Two angular contact bearings, 26 mm outside, sit in a bored aluminium cap with their front face 1 mm below the cap's own. This part clamps their outer rings and takes 883 N of screw thrust. All positions are from the bearing axis. The cap offers four M3 threads at ±18.5 mm across and ±4.5 mm up. A 14 mm screw collar turns through the middle at 3,600 rpm, and the inner rings, 15.1 mm outside, must not be touched. Bearing widths vary by a few tenths. Stop posts limit the width to 46 mm, and a floor lies 17.7 mm below the axis. We need 800 a year.

The clamping force has to reach the outer rings and nothing else. A spigot of 25.94 mm enters the 26 mm bore. It is 1.7 mm long where the rings lie 1 mm deep, so the flange stays 0.7 mm off the cap. That gap absorbs the scatter in bearing width, and the screws always load the rings.

Inside the spigot a relief 21.5 mm across and 2 mm deep keeps the part off the inner rings. Beyond it the bore closes to 15 mm, 0.5 mm clear of the turning collar all round.

The outline is a 31 mm disc for the spigot crossed by a 45 × 16 mm bar for the screws, which fits between the posts and above the floor. Each screw carries 883 / 4 = 221 N, little for an M3. I mill it from C45 flat bar, 6 mm thick at the flange, with spigot, bore and clamping face in one set-up so that it presses squarely.

CAD program (CadQuery, mm):

```python
"""Retainer. Its spigot, from z = 0 down, clamps the outer rings of the bearing pair.

z runs along the bearing axis, out of the cap; x is across and y is up as fitted.
"""

import cadquery as cq

CLEARANCE = {2.5: 2.9, 3: 3.4, 4: 4.5}
LEAD_IN = 0.4  # chamfer round the spigot's end
FIXED_BEARING = (10, 26, 8)
BEARING_SUNK, SHOULDER_D = 1, 21.5
RETAINER_W, RETAINER_H, RETAINER_D, RETAINER_T = 45, 16, 31, 6
RETAINER_GAP = 0.7  # outlasts the width tolerance of the bearing pair
RETAINER_LIP_D, RETAINER_RELIEF, RETAINER_PLAY = 15, 2, 0.06
RETAINER_HOLES = [(y, z) for y in (-18.5, 18.5) for z in (-4.5, 4.5)]  # across and up: x and y of this part

RETAINER_SPIGOT_D, RETAINER_SPIGOT_L = FIXED_BEARING[1] - RETAINER_PLAY, BEARING_SUNK + RETAINER_GAP

plate = (
    cq.Workplane("XY")
    .rect(RETAINER_W, RETAINER_H)
    .extrude(RETAINER_T)
    .edges("|Z")
    .fillet(3)
    .union(cq.Workplane("XY").circle(RETAINER_D / 2).extrude(RETAINER_T))
    .edges("|Z")
    .edges(cq.selectors.BoxSelector((-RETAINER_D / 2, -RETAINER_H, 0), (RETAINER_D / 2, RETAINER_H, RETAINER_T)))
    .fillet(3.2)
)

spigot = (
    cq.Workplane("XY")
    .circle(RETAINER_SPIGOT_D / 2)
    .extrude(-RETAINER_SPIGOT_L)
    .faces("<Z")
    .edges()
    .chamfer(LEAD_IN)
)

relief = (
    cq.Workplane("XY", origin=(0, 0, -RETAINER_SPIGOT_L))
    .circle(SHOULDER_D / 2)
    .extrude(RETAINER_RELIEF)
)

retainer = (
    plate.union(spigot)
    .cut(relief)
    .faces(">Z")
    .workplane(origin=(0, 0, 0))
    .hole(RETAINER_LIP_D)
    .faces(">Z")
    .workplane(origin=(0, 0, 0))
    .pushPoints(RETAINER_HOLES)
    .hole(CLEARANCE[3])
)

result = retainer
```
